- Supports the wearer's left forearm beside the rail of a powered arm, so that arm and machine move together.
- Datum: middle of the rail's section; y points outward, z up.
- Rail: flat aluminium bar, 6 mm thick in y, 30 mm high.
- The cuff must slide along the rail and lock by hand tool. 190 mm of rail is free between its neighbours.
- Forearm: on the inner side, its axis about 57 mm from the rail's middle and 4 mm above it. An 8 mm foam pad lies between, and with it the arm needs a space of about 68 mm across.
- An 8 mm cable tube runs along the rail, its centre 26 mm below the datum. Keep clear.
- Load: the forearm's weight and steering pushes. The box's weight stays in the rail.
- The arm must go in and out quickly. Some wearers want a strap.
- Indoors, 10 to 35 °C; five a year.

A forearm needs support from the side and from below, but it must also get in and out quickly, so the cuff is an open trough. Its inner radius is 42 mm, which leaves 34 mm inside the pad. The 4 mm wall drops beside the arm, curves under it through 100° and ends in a 26 mm straight lip. The top edge falls 7 mm toward the wrist.

Loads are light and five a year pay for no mould, so it is printed in PLA. It stands on end: each layer is then a whole trough section, and a push on the lip bends the layers along their length instead of peeling them apart.

Two 22 mm sleeves, one at each end of the 92 mm length, hold it square on the rail with 0.3 mm of play a side. Each has two threaded inserts for set screws that clamp on the bar. The wall between the sleeves has a window, and two 3 mm slots near the top are meant for a strap. As drawn, the foam pad lines the wall past its top edge, covers both and lets no strap through. The pad's designer is therefore asked for a slot through the foam at each of them, 27 mm long and 3 mm wide. In a pad that comes without them, they must be cut before it is glued in.

CAD program (FreeCAD, mm):

```python
"""Cuff left."""

import math
import FreeCAD as App
import Part
from FreeCAD import Vector

BAR_W, BAR_T = 30, 6
SLIDE = 0.3  # a side, in printed sliders
LEAD = 0.5  # lead-in chamfer
INSERT_L = 6
SLEEVE_W, SLEEVE_H = 22, 38
CUFF_L = 92
CUFF_SLEEVE = 22
CUFF_T = 4
CUFF_R = 42
CUFF_WRAP = 100
CUFF_LIP = 26
CUFF_TOP, CUFF_TOP_DROP = 42, 7
X = Vector(1, 0, 0)
Y = Vector(0, 1, 0)


def polar(r, angle):
    """A vector in the y, z plane."""
    return Vector(0, r * math.cos(math.radians(angle)), r * math.sin(math.radians(angle)))


def line(a, b):
    return Part.LineSegment(a, b).toShape()


def prism(points, way):
    """A polygon, extruded along way."""
    return Part.Face(Part.makePolygon(points + points[:1])).extrude(way)


def insert_hole(point, way, depth, d=4):
    """For a heat-set insert, and the screw's tip beyond it."""
    wide = Part.makeCylinder((d + 1) / 2, INSERT_L, point, way)
    return wide.fuse(Part.makeCylinder((d + 0.4) / 2, depth, point, way))


def rail_way(x0, x1, play=SLIDE):
    """A socket for the bar, with its lead-in."""
    wide, high = BAR_T + 2 * play, BAR_W + 2 * play
    way = Part.makeBox(x1 - x0, wide, high, Vector(x0, -wide / 2, -high / 2))
    rims = []
    for x, more in ((x0, LEAD), (x0 + LEAD, 0)):
        y, z = wide / 2 + more, high / 2 + more
        rims.append(Part.makePolygon([Vector(x, -y, -z), Vector(x, y, -z), Vector(x, y, z), Vector(x, -y, z), Vector(x, -y, -z)]))
    return way.fuse(Part.makeLoft(rims, True, True))


def clamp_hole(x, z=0):
    return insert_hole(Vector(x, SLEEVE_W / 2, z), -Y, SLEEVE_W / 2)


def strap_slot(x0, x1, width=3):
    """A round-ended slot that follows the slope of the top."""
    a, b = [Vector(x, -SLEEVE_W / 2, CUFF_TOP - 9 - CUFF_TOP_DROP * x / CUFF_L) for x in (x0, x1)]
    along = (b - a).normalize() * (width / 2)
    side = along.cross(Y)
    rim = Part.Wire([
        line(a + side, b + side),
        Part.Arc(b + side, b + along, b - side).toShape(),
        line(b - side, a - side),
        Part.Arc(a - side, a - along, a + side).toShape(),
    ])
    return Part.Face(rim).extrude(Y * -(CUFF_T + 1))


CUFF_AXIS = Vector(0, -SLEEVE_W / 2 - CUFF_T - CUFF_R, 4)
CUFF_CLAMPS = [(x, z) for x in (CUFF_SLEEVE / 2, CUFF_L - CUFF_SLEEVE / 2) for z in (-7.5, 7.5)]


def trough(radius, thick, top):
    """A wall that drops from top and curves in under the forearm, lower toward the wrist."""
    lip = polar(CUFF_LIP, -CUFF_WRAP - 90)
    sides, tops, tips = [], [], []
    for r in (radius, radius + thick):
        start, middle, end = [CUFF_AXIS + polar(r, angle) for angle in (0, -CUFF_WRAP / 2, -CUFF_WRAP)]
        tops.append(Vector(0, start.y, top))
        tips.append(end + lip)
        sides.append([line(tops[-1], start), Part.Arc(start, middle, end).toShape(), line(end, tips[-1])])
    section = Part.Wire(sides[0] + [line(*tips)] + sides[1][::-1] + [line(tops[1], tops[0])])
    wall = Part.Face(section).extrude(X * CUFF_L)
    slope = prism([Vector(0, 0, top), Vector(CUFF_L, 0, top - CUFF_TOP_DROP), Vector(CUFF_L, 0, top)], Y * -40)
    return wall.cut(slope)


def make_cuff_left():
    half, high = SLEEVE_W / 2, SLEEVE_H / 2
    cuff = trough(CUFF_R, CUFF_T, CUFF_TOP)
    top_corners = [e for e in cuff.Edges if e.CenterOfMass.z > CUFF_TOP - CUFF_TOP_DROP - 1 and e.BoundBox.XLength < 1]
    cuff = cuff.makeFillet(6, top_corners)
    long_edges = [e for e in cuff.Edges if e.BoundBox.XLength > CUFF_L - 1]
    cuff = cuff.makeFillet(1.5, sorted(long_edges, key=lambda e: e.CenterOfMass.y)[:2])

    for x in (0, CUFF_L - CUFF_SLEEVE):
        points = [(half, high), (-half - 2, high), (-half - 2, -2), (-half - 8, -high), (half, -high)]
        sleeve = prism([Vector(x, y, z) for y, z in points], X * CUFF_SLEEVE)
        corners = [e for e in sleeve.Edges if abs(e.CenterOfMass.y - half) < 0.01 and e.BoundBox.ZLength < 1]
        cuff = cuff.fuse(sleeve.makeFillet(2, corners)).removeSplitter()
        cuff = cuff.cut(rail_way(x, x + CUFF_SLEEVE))

    window = Part.makeBox(CUFF_L - 2 * CUFF_SLEEVE, CUFF_T + 1, 21 - 8, Vector(CUFF_SLEEVE, -half - CUFF_T - 1, 8))
    cuff = cuff.cut(window.makeFillet(2, [e for e in window.Edges if e.BoundBox.YLength > 1]))
    for x0, x1 in ((8, 32), (CUFF_L - 32, CUFF_L - 8)):  # the wearer may thread a strap through them, once the foam pad is slotted to match
        cuff = cuff.cut(strap_slot(x0, x1))
    for x, z in CUFF_CLAMPS:
        cuff = cuff.cut(clamp_hole(x, z))
    return cuff.removeSplitter()


result = make_cuff_left()
Part.show(result)
```
